Pilots tell which way a spraying drone points by a lamp under each motor pod. This part covers that lamp and spreads its light downward and to the sides. The pod's flat underside is the datum. It has a round-ended slot, 29.4 × 17.4 mm, through a 2.5 mm floor, and two 5 mm LEDs sit in the slot, 5 mm either side of its middle, ending 0.5 mm above the datum. The cover sees rain, sun, spray and rinsing, and water that gets in must get out again. 1,200 a year.

Light has to leave sideways as well as down, so the lens is a cup that stands 11 mm below the pod, not a flush window. I mould it in opal polycarbonate, which hides the two separate LEDs and survives knocks.

Its rim is 32 × 20 mm, 1.3 mm beyond the slot all round, and makes a shoulder for the glue. A plug of 29 × 17 mm rises 2 mm into the slot with 0.2 mm of play a side and centres it. The mould parts at that shoulder, so any flash lies in the joint. The cup's sides lean 3° to leave the tool, and its lower edge is rounded by 3 mm. The floor is 1.5 mm thick. A 5 mm hole in its middle, the lowest point, drains what gets in, and runs on down through a spout, 8 mm across and 5 mm long, under the floor. A 2.5 mm hole would be too small. At rest, surface tension across it can hold up 4 × 0.072 N/m / (1,000 kg/m³ × 9.81 m/s² × 0.0025 m) = 0.0117 m of clean water, and a cup filled to the pod's underside has only 11 mm, so it could stay full. A 5 mm hole alone holds up 5.9 mm at most, which would still leave 4.4 mm standing on the floor. With the spout the bore is 1.5 + 5 = 6.5 mm long, more than it can hold up, so the cup empties into it but for clinging drops. The spout's outside leans 3° like the cup's, and the bore widens upward from its 5 mm mouth by 1° a side, so that its pin leaves with the cup's core.

CAD program (build123d, mm):

```python
"""Lamp lens."""

from build123d import *

CUT = Mode.SUBTRACT
DRAIN_D = 5  # at the spout's mouth
SPOUT_D = 8
SPOUT_L = 5  # with the floor, a longer bore than surface tension can keep full
LENS_L = 32
LENS_W = 20
LENS_H = 11
LENS_WALL = 1.5


def level(z):
    return Plane.XY.offset(z)


def discs(centres, d, plane=Plane.XY):
    with BuildSketch(plane) as sketch:
        with Locations(*centres):
            Circle(d / 2)
    return sketch.sketch


def oblong(centre, length, width, plane=Plane.XY, turn=0):
    with BuildSketch(plane) as sketch:
        with Locations(centre):
            SlotOverall(length, width, rotation=turn)
    return sketch.sketch


def lens_room():
    with BuildPart() as room:
        extrude(oblong((0, 0), LENS_L - 2 * LENS_WALL - 2, LENS_W - 2 * LENS_WALL - 2, level(2), 90), LENS_WALL - LENS_H - 2, taper=3)
        fillet(room.edges().group_by(Axis.Z)[0], 1.5)
        extrude(discs([(0, 0)], DRAIN_D, level(-LENS_H - SPOUT_L)), LENS_H + SPOUT_L, taper=-1)  # the drain widens upward
    return room.part


with BuildPart() as lens:
    extrude(oblong((0, 0), LENS_L, LENS_W, turn=90), -LENS_H, taper=3)
    fillet(lens.edges().group_by(Axis.Z)[0], 3)
    extrude(discs([(0, 0)], SPOUT_D, level(-LENS_H)), -SPOUT_L, taper=3)  # the drain's spout
    extrude(oblong((0, 0), LENS_L - 3, LENS_W - 3, turn=90), 2, taper=1)
    add(lens_room(), mode=CUT)

result = lens.part
```
